This tube is one dry bay of an underwater vehicle that is proof-tested at 25 bar outside pressure in salt water. Ten are needed a year.

- Datum: either end face; both ends are alike. The rings it closes against have faces 245 mm apart.
- Each ring enters 20 mm with a 179.9 mm spigot, carrying two 175 x 3 O-rings at 3 to 7 and 11 to 15 mm.
- A 3 mm dowel projects 5 mm from each ring, at the top, 93 mm from the axis.
- A clamp band covers the first 14.5 mm. Its ridge, 93.9 mm in radius inside, pulls on a sloping face 8 to 8.5 mm from the end.
- Inside, a 176.4 mm disc must be steadied 21.5 to 31 mm from the aft end.
- A separating tool has 6 mm pegs, 25.5 mm from each end, 30 degrees below horizontal on both sides.
- Outside diameter 200 mm, to match neighbouring sections. Mass at most 3.2 kg.

Pressure and seal bores call for a round, seamless part, so I turn it from 6061-T6 tube and bore it from both ends. It is then drilled, anodised and painted.

Each end has a 180 H7 seal bore with a lead-in of about 20 degrees, so the O-rings are not cut. Behind it the stock's 177.8 mm bore stays as a land, which steadies the disc with 0.7 mm all round. The middle is opened to 188 mm. That takes out about 1.2 kg and meets the mass limit.

The 6 mm wall sees 2.5 x 100 / 6 = 42 MPa. The band's groove leaves 3.3 mm: 2.5 x 93.3 / 3.3 = 71 MPa, without counting the spigot's support, against a yield of about 240 MPa. The dowel holes are 3.4 mm, so they set the angle without fighting the spigot's fit. The tool holes are blind, 5 mm deep in an 11.1 mm wall. They are 6.5 mm wide, because 6 mm would leave the tool's 6 mm pegs no play, and paint would make them tighter still.

The part in FreeCAD (millimetres):

```python
"""Navigation hull. X runs aft along the axis from 3 mm ahead of the forward end face, so the end faces lie at x = 3 and x = 248; Z is up."""

import FreeCAD as App
import Part
from FreeCAD import Vector
from math import cos, radians, sin

HULL_R = 100
JOINTS = (270, 557, 830, 1081, 1634, 2088)
SKIN = 4
SEAT_R = HULL_R - SKIN
TUBE_R = 88.9  # bore of the stock tube
BAY_R = 94  # the bays are bored out to a wall of 6
SEAL_R = 90  # seal bores 180 H7 for O-rings 175 x 3
PRISE_AT, PRISE_ANGLES, PRISE_D = 28.5, (-30, 210), 6.5  # blind holes for the 6 mm pegs of the tool that pulls a joint apart
COLLAR = 3  # half the joint ring's collar
FLANK, GROOVE_R, SHOULDER = (11, 11.7), 93.3, 17.7  # the rim's sloping flank and its groove
RIM = [(COLLAR, SEAT_R - 0.5), (COLLAR + 0.5, SEAT_R), (FLANK[0], SEAT_R), (FLANK[1], GROOVE_R), (SHOULDER, GROOVE_R)]
SPIGOT = 23
DOWEL_R = 93
DOWEL_D = 3


def polar(r, angle):
    return -r * cos(radians(angle)), r * sin(radians(angle))


def radial(x, angle, r):
    """A place on the hull whose Z points outward."""
    return App.Placement(Vector(x, *polar(r, angle)), App.Rotation(Vector(0, 0, 1), Vector(0, *polar(1, angle))))


def aft(x, y=0, z=0):
    return App.Placement(Vector(x, y, z), App.Rotation(Vector(0, 0, 1), Vector(1, 0, 0)))


def fore(x, y=0, z=0):
    return App.Placement(Vector(x, y, z), App.Rotation(Vector(0, 0, 1), Vector(-1, 0, 0)))


def mirrored(profile, length=0):
    return [(length - x, r) for x, r in reversed(profile)]


def outline(points):
    return Part.Face(Part.makePolygon([*points, points[0]]))


def turn(profile):
    return outline([Vector(x, r, 0) for x, r in profile]).revolve(Vector(0, 0, 0), Vector(1, 0, 0), 360)


def drill(places, d, depth):
    """Bits for like holes; depth is that of the full diameter."""
    r = d / 2
    section = [(0, 1), (r, 1), (r, -depth), (0, -depth - 0.6 * r)]
    bit = outline([Vector(x, 0, z) for x, z in section]).revolve(Vector(0, 0, 0), Vector(0, 0, 1), 360)
    return [bit.transformed(place.toMatrix()) for place in places]


SEAL_BORE = [(COLLAR, SEAL_R + 0.7), (COLLAR + 2, SEAL_R), (SPIGOT + 2, SEAL_R), (SPIGOT + 4, TUBE_R)]
HULL_END = [*RIM, (SHOULDER, HULL_R - 0.5), (SHOULDER + 0.5, HULL_R)]
BAY_START = [(42, TUBE_R), (54, BAY_R)]
NAVIGATION_L = JOINTS[3] - JOINTS[2]


def rim_holes(length, r=HULL_R):
    """The dowel hole and the two prising holes of a rim, and of a second rim `length` further aft."""
    dowels = [fore(COLLAR, 0, DOWEL_R), aft(length - COLLAR, 0, DOWEL_R)]
    stations = [PRISE_AT, length - PRISE_AT]
    prises = [radial(x, a, r) for x in stations for a in PRISE_ANGLES]
    return drill(dowels, DOWEL_D + 0.4, 6) + drill(prises, PRISE_D, 5)


def hull_tube(length, bore):
    tube = turn([*HULL_END, *mirrored(HULL_END, length), *reversed([*bore, *mirrored(bore, length)])])
    for bit in rim_holes(length):
        tube = tube.cut(bit)
    return tube


def make_navigation_hull():
    return hull_tube(NAVIGATION_L, SEAL_BORE + BAY_START)


result = make_navigation_hull()
Part.show(result)
```
